A small swimming robot keeps its battery, boards and radio aerial dry in a cylinder closed by a plug at each end. Five are needed a year.

- The plugs' flanges are 75 mm across, and their inner faces stand 416 mm apart.
- From each flange face inward, the plug has a neck 70.4 mm across for 9 mm, then a spigot of 69.25 mm that ends at 28 mm.
- Two O-rings of 3 mm cord lie in grooves 64.3 mm across, at 14 to 18 and 20.5 to 24.5 mm.
- Three countersunk M3 screws, 120° apart and 7 mm from the flange face, enter the neck radially. Tape is wound over them, so no head may stand proud.
- Contents up to 67.6 mm across slide in.
- Radio at 433 MHz must pass the wall.
- Fresh water to 1 m; up to 0.7 bar inside.
- Hand tools must get the plugs out again.

Radio rules out metal, so I take PVC pipe, 75 mm outside and 69 mm inside, saw it and face it to 416 mm.

Raw pipe bore is too uncertain for a seal, so both ends are bored on the lathe. The first 10 mm are 70.6 mm wide. A ring on its groove measures about 64.3 + 6 = 70.3 mm, so it passes the screw holes without touching them. A 15° lead-in then closes it into a land of 69.4 mm, which runs to 29 mm deep. The room there is (69.4 − 64.3) / 2 = 2.55 mm, a squeeze of 15%.

At 0.7 bar a plug pushes with 0.07 × π/4 × 69.4² = 265 N, or 88 N a screw. The wall at the screws is 2.2 mm, backed by the plug's neck, and the holes are countersunk to 6.9 mm to sink the heads.

Two notches in each end, 10 mm wide and 2 mm deep, take a screwdriver to twist the plug out.

The part in CadQuery (millimetres):

```python
"""Front tube."""

import math
import cadquery as cq

FRONT_L = 424
M3_CLEAR = 3.4
HULL_D, BORE = 75, 69
R = HULL_D / 2
RELIEF_D, RELIEF_L = 70.6, 10  # wider than a fitted O-ring, which so passes the screw holes untouched
LAND_D, LAND_L, LEAD_ANGLE = 69.4, 29, 15  # bored H9 for the O-rings: it cleans up any raw bore from 68 to 69.3
PRY_NOTCH, PRY_CORNER = (2, 10), 1.7  # depth and width, two in each tube end, for a screwdriver's blade
FLANGE = 4
EDGE = 0.5  # broken edges and lead-ins
LEAD_L = (RELIEF_D - LAND_D) / 2 / math.tan(math.radians(LEAD_ANGLE))
TUBE_END = [(0, RELIEF_D / 2 + EDGE), (EDGE, RELIEF_D / 2), (RELIEF_L, RELIEF_D / 2), (RELIEF_L + LEAD_L, LAND_D / 2), (LAND_L, LAND_D / 2), (LAND_L + (LAND_D - BORE) / 2, BORE / 2)]
RADIAL_X, RADIAL_ANGLES = 11, (60, 180, 300)  # retaining screws, outboard of the seals; angles from the top
SINK_D = 6.9
FRONT_TUBE_L = FRONT_L - 2 * FLANGE


def radial(angle, radius):
    """The workplane of the retaining screws at one angle, z pointing outward."""
    a = math.radians(angle)
    normal = cq.Vector(0, -math.sin(a), math.cos(a))
    return cq.Workplane(cq.Plane(normal * radius, (1, 0, 0), normal))


length = FRONT_TUBE_L

part = (
    cq.Workplane("XY")
    .polyline([*TUBE_END, *[(length - x, r) for x, r in TUBE_END[::-1]], (length, R), (0, R)])
    .close()
    .revolve(360, (0, 0, 0), (1, 0, 0))
)

for angle in RADIAL_ANGLES:
    part = (
        part.copyWorkplane(radial(angle, R))
        .pushPoints([(RADIAL_X - FLANGE, 0), (length - RADIAL_X + FLANGE, 0)])
        .cskHole(M3_CLEAR, SINK_D, 90, depth=HULL_D - BORE)
    )

notches = (
    cq.Workplane("XZ")
    .pushPoints([(0, 0), (length, 0)])
    .box(2 * PRY_NOTCH[0], PRY_NOTCH[1], 2 * HULL_D)
    .edges("|Y")
    .fillet(PRY_CORNER)
)

result = part.cut(notches)
```
